Three small clamps hold a resolver's stator in a motor; slackened, they let it turn to its electrical zero. Radii are from the motor's axis. The resolver's flange ends at radius 26.2 mm. Behind it is a groove 3 mm wide, with its floor at radius 23.7, and the clamp reaches in there to press on the flange. An M3 screw stands at radius 31 and pulls 1 kN. The casting offers a ledge level with the flange's rear face, from radius 35.5 to 38; between ledge and flange it lies 0.5 mm lower. Flange and ledge may differ in height by 0.09 mm either way. Quantity: 3,000 a year.

This is a strap clamp, with its heel on the ledge, its toe on the flange and the screw between. The arms are nearly equal, so about half of the 1 kN reaches the flange. The 0.5 mm of air under the middle lets it rock and take up the 0.09 mm.

A plain round disc does the job and can't be fitted the wrong way round. At 13 mm diameter it spans radius 24.5 to 37.5: 1.7 mm on the flange, 2 mm on the ledge, and clear of the groove's floor. At 2.5 mm thick it enters the 3 mm groove.

That thinness costs strength. Across the 3.4 mm hole, 500 N × 5.6 mm / 10 mm³ gives 280 MPa, beyond plain mild steel. So it is tempered 42CrMo4, turned from bar, parted off and blackened.

The part in CadQuery (millimetres):

```python
"""Cleat. A strap clamp: its heel stands on the casting's ledge and its toe on the resolver's flange, so half of its screw's 1 kN reaches the flange.
The origin is on the screw's axis, 31 mm from the motor's, in the face that stands on ledge and flange; z points to the screw's head."""

import cadquery as cq

CLEARANCE = {3: 3.4, 4: 4.5, 5: 5.5}
CLEAT_D = 13
CLEAT_T = 2.5
CLEAT_TAP = (3, 7, 9)
bore = CLEARANCE[CLEAT_TAP[0]]

result = cq.Workplane("XY").circle(CLEAT_D / 2).circle(bore / 2).extrude(CLEAT_T)
```
